- Core of a latch that lifts an underwater vehicle by its 52 mm stem. Load 6,500 N.
- Datum: centre of its foot; z up, y toward the latch's back, away from its levers.
- Two 19 mm thick pawls swing at x ±38, z 27, on 12 mm shafts along y. Bushes, 14 mm outside and 20 long, flank them. Shafts reach y -86 to 40.
- Levers sit on the shafts from y -76 forward; cross pins fix levers and pawls to the shafts, which turn in the bushes. A 6 x 30 mm stop pin at x -23.9, z 41 ends at y -84.
- A lifting bail's legs, 40 x 8 mm, have outer faces at y ±62.5 and M12 bolts at z 222.
- A plastic liner, 124.6 mm across, stands on z 72; four M6 screws at z 222.
- A guide under the foot: three M6 screws, radius 62.5.
- A line post, M8, at z 107, 40° round from the front toward -x; a sign, M4 at z 81 and 109, in front.
- The crew must see the pawls.
- Seawater; 12 a year.

Stem, liner and guide are all round, so I turn the body from 316 hollow bar, 145 mm across and 247 mm high. A casting pattern isn't worth it for 12. The lower part stays thick, with a 54 mm bore for the stem, because the pawls hang there. Above z 72 it opens to a 125 mm cup with a 10 mm wall.

One slot, 19.5 mm wide, is milled right across for both pawls. Being open at the sides, it drains and shows whether they are shut. Each bush carries a quarter of the upward pull, 1,625 / (12 x 20) = 6.8 MPa, and some side push from its pawl. The pawls' bores go right through, so a punch can drive shafts and bushes out.

Flats inside the cup seat the bail's legs. With the bolts' outer seats they leave 9 mm of wall, where each M12 bolt bears with 3,250 / (12 x 9) = 30 MPa.

The part in build123d (millimetres):

```python
"""Latch body. The centre of its foot, the brief's datum, lies at z = 1083 here."""

from build123d import *

FACED = 19
STEM_D = 52
LATCH_D = 145
LATCH_Z = (1083, 1330)
LATCH_FLOOR = 72
LATCH_WALL = 10
PAWL_X = 38
PAWL_Z = 1110
PAWL_SLOT = FACED + 0.5
PAWL_SHAFT_D = 12
PAWL_FACE = -54
PAWL_BUSH = (PAWL_SHAFT_D, 14, 20)  # bore, outside, length; one each side of a pawl; the body's bores for them go right through, so a punch drives them out
LEVER_Y = -76
LEVER_THICK = 8
STOP_R = 20
STOP_ANGLE = 45
STOP_PIN = (6, 30)
FAIRLEAD, FAIRLEAD_ANGLE, FAIRLEAD_Z = (16, 42, 33), 230, 1190  # diameter, length, and where the line passes
BAIL_WIDE = 40
BAIL_BOLT_Z = 1305
BAIL_HALF, BAIL_FOOT, BAIL_SEAT = LATCH_D / 2 - LATCH_WALL, BAIL_BOLT_Z - 22, LATCH_D / 2 - 1  # its legs lie on flats in the bore
FLAG_Z = 1178
FLAG_SCREWS = 14
PITCH = {3: 0.5, 4: 0.7, 5: 0.8, 6: 1, 8: 1.25, 10: 1.5, 12: 1.75, 16: 1.5, 25: 1.5, 30: 1.5}
CLEAR = {3: 3.4, 4: 4.5, 5: 5.5, 6: 6.6, 8: 9, 10: 11, 12: 13.5, 16: 17}
Y = Vector(0, 1, 0)
Z = Vector(0, 0, 1)


def outline(corners, plane=Plane.XY):
    """A sketch through corners, rounded where they have a radius."""
    with BuildSketch(plane) as sketch:
        Polygon(*[c[:2] for c in corners], align=None)
        for x, y, *radius in corners:
            if radius:
                fillet(sketch.vertices().sort_by_distance((x, y, 0))[0], radius[0])
    return sketch.sketch


def section(corners):
    """Half the section (radius, z) of a turned piece."""
    return outline(corners, Plane.XZ)


def spot(origin, z=Z, x=None):
    return Location(Plane(origin=origin, z_dir=z) if x is None else Plane(origin=origin, x_dir=x, z_dir=z))


def circle_of(r, count, z=0, start=0):
    return [Rot(0, 0, start + k * 360 / count) * Pos(r, 0, z) for k in range(count)]


def radial(r, z, count, start=45):
    """Places round the z axis that face outward."""
    return [p * Rot(0, 90, 0) for p in circle_of(r, count, z, start)]


def cut_hole(corners):
    rim = [(0, 0, 1), (corners[0][0], 0, 1), *[(r, 0, z) for r, z in corners[1:]]]
    add(Solid.revolve(Face(Wire.make_polygon(rim)), 360, Axis.Z), mode=Mode.SUBTRACT)


def drilled(d, depth):
    """A hole along -z that ends in the drill's point."""
    cut_hole([(d / 2, 0), (d / 2, -depth), (0, -depth - 0.3 * d)])


def bored(d, depth):
    cut_hole([(d / 2, 0), (d / 2, -depth), (0, -depth)])


def tapped(d, depth):
    """A blind thread; the tap drill goes three pitches deeper."""
    core, end = (d - PITCH[d]) / 2, depth + 3 * PITCH[d]
    cut_hole([(d / 2, 0), (d / 2, -depth), (core, -depth), (core, -end), (0, -end - 0.6 * core)])


def countersunk(d, depth):
    head = 1.12 * d
    add(Solid.revolve(Face(Wire.make_polygon([(0, 0, 1), (head + 1, 0, 1), (CLEAR[d] / 2, 0, CLEAR[d] / 2 - head), (CLEAR[d] / 2, 0, -depth), (0, 0, -depth)])),
                      360, Axis.Z), mode=Mode.SUBTRACT)


STOP_AT = Vector(STOP_R, 0).rotate(Axis.Z, STOP_ANGLE)  # from the release lever's pivot
LINER_SCREWS = radial(LATCH_D / 2, BAIL_BOLT_Z, 4)
FAIRLEAD_FOOT = radial(LATCH_D / 2 - 1, FAIRLEAD_Z, 1, FAIRLEAD_ANGLE)[0]

r, (low, top), bore = LATCH_D / 2, LATCH_Z, STEM_D / 2 + 1
with BuildPart() as body:
    revolve(section([(bore + 1, low), (r - 1, low), (r, low + 1), (r, top - 1), (r - 1, top), (r - LATCH_WALL, top), (r - LATCH_WALL, low + LATCH_FLOOR),
                     (bore, low + LATCH_FLOOR), (bore, low + 1)]), Axis.Z)
    with BuildSketch(Plane.YZ):  # open at the sides: it drains, and the crew see that the pawls are shut
        with Locations((0, low)):
            SlotCenterToCenter(2 * LATCH_FLOOR, PAWL_SLOT, rotation=90)
    extrude(amount=r, both=True, mode=Mode.SUBTRACT)
    with Locations(*[spot((s * PAWL_X, k * r, PAWL_Z), Y * k) for s in (1, -1) for k in (1, -1)]):
        bored(18, r + PAWL_FACE)
    with Locations(*[spot((s * PAWL_X, PAWL_FACE, PAWL_Z), -Y) for s in (1, -1)]):
        bored(PAWL_BUSH[1], -2 * PAWL_FACE)  # H7
    with Locations(spot((STOP_AT.X - PAWL_X, -r, PAWL_Z + STOP_AT.Y), -Y)):
        bored(10, 7)
    with Locations(spot((STOP_AT.X - PAWL_X, 7 - r, PAWL_Z + STOP_AT.Y), -Y)):
        drilled(STOP_PIN[0], LEVER_Y - LEVER_THICK + STOP_PIN[1] + r - 7)
    with BuildSketch(Plane.XY.offset(top)):
        RectangleRounded(BAIL_WIDE + 18, 2 * BAIL_HALF, 8.5)
    extrude(amount=BAIL_FOOT - 1 - top, mode=Mode.SUBTRACT)
    with Locations(*[spot((0, s * r, BAIL_BOLT_Z), Y * s) for s in (1, -1)]):
        bored(20, r - BAIL_SEAT)
        bored(CLEAR[12], LATCH_WALL + 1)
    with Locations(*LINER_SCREWS):
        countersunk(6, LATCH_WALL + 1)
    with Locations(FAIRLEAD_FOOT * Pos(0, 0, 1)):
        bored(FAIRLEAD[0] + 1, 1)
        bored(8, LATCH_WALL + 1)  # tapped M8
    with Locations(*[spot((0, -r, FLAG_Z + s * FLAG_SCREWS), -Y) for s in (1, -1)]):
        bored(4, LATCH_WALL + 1)  # tapped M4
    with Locations(*[p * Rot(180, 0, 0) for p in circle_of(r - 10, 3, low, 90)]):
        tapped(6, 14)

result = body.part
```
